At each end of a robot's rocker pin, an M8 cap screw with a 13 mm head must clamp a ball bearing's inner ring, so that the axle can't slide lengthwise when its wheels pull with up to 800 N. The pin is 20 mm thick and ends 0.5 mm short of the ring's outer face, the ring is 27 mm across with a seal around it that lies 0.3 mm deeper than its face, and everything sits in a round opening of 36 mm where road splash gets in. We need 80 a year of whatever goes between screw and ring.

A standard M8 washer is 16 mm across and would miss the ring, which starts at the pin's 20 mm, so this is a turned disc of 27 mm, the ring's own diameter. It bears on the whole ring, stays off the seal and leaves 4.5 mm all round in the opening. The hole is 9 mm, which lets the disc sit 0.5 mm off centre. Its edge then reaches over the seal, but doesn't touch it, as the seal lies 0.3 mm deeper, and 4 mm are left in the opening on that side.

The pin ends short, so the disc presses on the ring and not on the pin, but it must then bridge from the screw's head to the ring. With 800 N and a lever of 5.5 mm, the edge of the head sees 108 N mm per mm, and at 3 mm thickness 72 MPa. Stainless 303 bears about three times that, so the screw should clamp with no more than some 2.5 kN. That is a torque of about 4 N m (0.2 x 2500 N x 8 mm), with thread locker to hold it. The 25 N m that an M8 screw usually gets would clamp with some 16 kN and bend the disc for good.

Stainless also needs no plating in the splash, and 303 turns well on the bar.

The part in build123d (millimetres):

```python
"""Pin washer."""

from functools import cache
from build123d import *

CLEAR = {3: 3.4, 4: 4.5, 5: 5.5, 6: 6.6, 8: 9}


def eased(points):
    """A turned profile (r, z); a third number chamfers that corner."""
    out = []
    for k, (r, z, *cut) in enumerate(points):
        here = Vector(r, z)
        ends = [here + (Vector(*p[:2]) - here).normalized() * cut[0] for p in (points[k - 1], points[(k + 1) % len(points)])] if cut else [here]
        out += [(p.X, p.Y) for p in ends]
    return out


def turn(profile):
    """Revolves a profile about z, in the part that is being built."""
    revolve(Plane.XZ * outline(eased(profile)).face(), Axis.Z)


def outline(points, radius=0):
    """A polygon; a third number, or radius, rounds a corner."""
    flat = [p[:2] for p in points]
    turns_left = sum(a[0] * b[1] - a[1] * b[0] for a, b in zip(flat, flat[1:] + flat[:1])) > 0
    with BuildSketch() as shape:
        Polygon(*(flat if turns_left else flat[::-1]), align=None)
        for x, y, *own in points:
            if r := own[0] if own else radius:
                fillet(shape.vertices().sort_by_distance((x, y, 0))[0], r)
    return shape.sketch


PIN_WASHER = [(CLEAR[8] / 2, 0), (13.5, 0, 0.3), (13.5, 3, 0.5), (CLEAR[8] / 2, 3)]


@cache
def make_pin_washer():
    with BuildPart() as washer:
        turn(PIN_WASHER)
    return washer.part


result = make_pin_washer()
```
